Design the lower case of a drone's slide-in battery pack. Datum is the middle of the pack's front lower edge, with y rearward and z up. The pack slides forward between ribs 22.5 mm apart, on a centre rail and on narrow piers at x = ±10, until its socket meets the contacts at y = 0. The aircraft's tail ends at y = 55, and its sill has a groove at x = 7.4, 1.8 mm wide and 1.2 mm deep, meant to admit the pack only the right way round. Inside go a pouch cell of 20 × 37 × 7 mm, whose front 4 mm is a delicate tab with its underside 1.5 mm above the cell's, and a charger board of 20 × 13 × 0.8 mm with its top at z = 6.4. The board has two 1.5 mm peg holes, at (-7.8, 3.8) and (-4.3, 12.2) in x and y, a socket 7 mm wide in front and a micro-USB socket at the +x side, 8.1 mm from the front. A lid closes the case at z = 9.85; its 11 mm wide tongue, pressed by the thumb, reaches y = 58.5. It must protect the cell in a 1 m drop. Yearly need: 200,000.

The cell is 20 mm wide and the guides are 22.5 mm apart, so the walls can only be about 1 mm. I mould the tray in ABS with 0.9 mm walls, 22.2 mm wide and 55 mm long. It is parted at the rim, and all side openings are notches in that rim, so it draws straight.

In a crash the cell would slide onto its tab. A low rib, 1.3 mm high, passes under the tab and stops the cell's body; four ribs stop it at the back. The charger board rests on three posts, two of them with 1.4 mm pegs.

A key 0.9 mm wide and 0.9 mm deep runs under the floor at x = 7.4 and fits the sill's groove. The front lower edge is bevelled by 0.5 mm (a 0.6 mm cut, less the wall's draft) to climb onto the piers.

Behind the tail a grip, 13.8 mm wide, reaches as far as the tongue. A finger under it and the thumb above pinch and pull. Its floor also stops the tongue.

The model, in CadQuery:

```python
"""Battery tray. The brief's datum lies at (0, -20, 15) here; the axes run the same way."""

import math
import cadquery as cq

WALL = 0.9  # of the tray
LID_WALL = 0.95
RIB = 0.9
DRAFT = 0.6
SLOPE = math.tan(math.radians(DRAFT))
GAP = 0.1  # between neighbouring mouldings
TAIL_Y = 35
PEG_D = 1.4
BOARD_T = 0.8
CASE_HALF, CASE_FRONT, CASE_BOTTOM, CASE_TOP = 11.1, -20, 15, 25.8
LID_Z = CASE_TOP - LID_WALL
KEY_X, KEY_H = 7.4, 0.9
CELL, CELL_Y, CELL_TAB = (20, 37, 7), 14, 4
CHARGER_L = 13
CHARGER_Z = 20.6
CHARGER_PEGS = [(-7.8, -3.8), (-4.3, 4.6)]
CHARGER_Y = CASE_FRONT + WALL + 2 * GAP + CHARGER_L / 2
CHARGER_TOP = CHARGER_Z + BOARD_T
USB_Y, USB_W = 0.5, 8.6  # micro-USB B
CONTACT_W = 7
LATCH_END = 38.5
LATCH_HALF = 5.5
LATCH_SLIT = 0.5
LATCH_STOP = 23


def block(x0, x1, y0, y1, z0, z1):
    return cq.Workplane("XY").box(x1 - x0, y1 - y0, z1 - z0, centered=False).translate((x0, y0, z0))


def drafted(plan, z0, true_at, radius=0.0, inset=0.0):
    """A block from z0 up to LID_Z that narrows downwards; it has its size, less the inset, at true_at."""
    x0, x1, y0, y1 = plan
    sections = []
    for z in (z0, LID_Z):
        moved_in = inset + (true_at - z) * SLOPE
        section = cq.Sketch().rect(x1 - x0 - 2 * moved_in, y1 - y0 - 2 * moved_in)
        if radius:
            section = section.vertices().fillet(radius - moved_in)
        sections.append(section.moved(cq.Location(((x0 + x1) / 2, (y0 + y1) / 2, z))))
    return cq.Workplane("XY").placeSketch(*sections).loft(ruled=True)


CASE_PLAN, CASE_R = (-CASE_HALF, CASE_HALF, CASE_FRONT, TAIL_Y), 1.5
PEGS = [(x, CHARGER_Y + y) for x, y in CHARGER_PEGS]
NOTCHES = [((-CONTACT_W / 2 - GAP, CONTACT_W / 2 + GAP, CASE_FRONT - 1, CASE_FRONT + 2), CHARGER_TOP - GAP),
           ((CASE_HALF - 2, CASE_HALF + 1, CHARGER_Y + USB_Y - USB_W / 2, CHARGER_Y + USB_Y + USB_W / 2), CHARGER_TOP - 0.6),
           ((-LATCH_HALF - LATCH_SLIT, LATCH_HALF + LATCH_SLIT, TAIL_Y - 2, LATCH_END + 1), LATCH_STOP)]

floor, grip_half, grip_z = CASE_BOTTOM + WALL, LATCH_HALF + LATCH_SLIT + WALL, LATCH_STOP - WALL

tray = (
    drafted(CASE_PLAN, CASE_BOTTOM, LID_Z, CASE_R)
    .union(block(-grip_half, grip_half, TAIL_Y - WALL / 2, LATCH_END, grip_z, LID_Z))  # a finger under this grip and the thumb on the tongue pinch and pull
    .union(block(-grip_half, grip_half, LATCH_END - WALL, LATCH_END, grip_z - 0.8, grip_z))
    .union(block(KEY_X - RIB / 2, KEY_X + RIB / 2, CASE_FRONT + 1, TAIL_Y - 0.2, CASE_BOTTOM - KEY_H, CASE_BOTTOM))
)

front_edge = (
    cq.Workplane("YZ")
    .polyline([(CASE_FRONT, CASE_BOTTOM), (CASE_FRONT + 0.6, CASE_BOTTOM), (CASE_FRONT, CASE_BOTTOM + 0.6)])
    .close()
    .extrude(CASE_HALF, both=True)
)
tray = tray.cut(front_edge).cut(drafted(CASE_PLAN, floor, LID_Z, CASE_R, WALL))
for plan, z in NOTCHES:
    tray = tray.cut(drafted(plan, z, z))

post_h = CHARGER_Z - floor
post = cq.Solid.makeCone(2.4 / 2 + post_h * SLOPE, 2.4 / 2, post_h)
posts = (
    cq.Workplane("XY", origin=(0, 0, floor))
    .pushPoints(PEGS + [(5.2, CHARGER_Y + USB_Y)])
    .eachpoint(lambda loc: post.moved(loc), True)
)
pegs = (
    cq.Workplane("XY", origin=(0, 0, CHARGER_Z))
    .pushPoints(PEGS)
    .circle(PEG_D / 2)
    .extrude(BOARD_T + 0.3)
)
tray = tray.union(posts).union(pegs)

front, back = CELL_Y - CELL[1] / 2 + CELL_TAB - 0.2, CELL_Y + CELL[1] / 2 + 0.2  # in a crash, ribs stop the cell's body and spare its tabs
tray = tray.union(block(-CASE_HALF + WALL / 2, CASE_HALF - WALL / 2, front - RIB, front, floor, floor + 1.3))
for x in (-7.5, -2.5, 2.5, 7.5):
    tray = tray.union(block(x - RIB / 2, x + RIB / 2, back, TAIL_Y - WALL / 2, floor, floor + 3))

result = tray
```
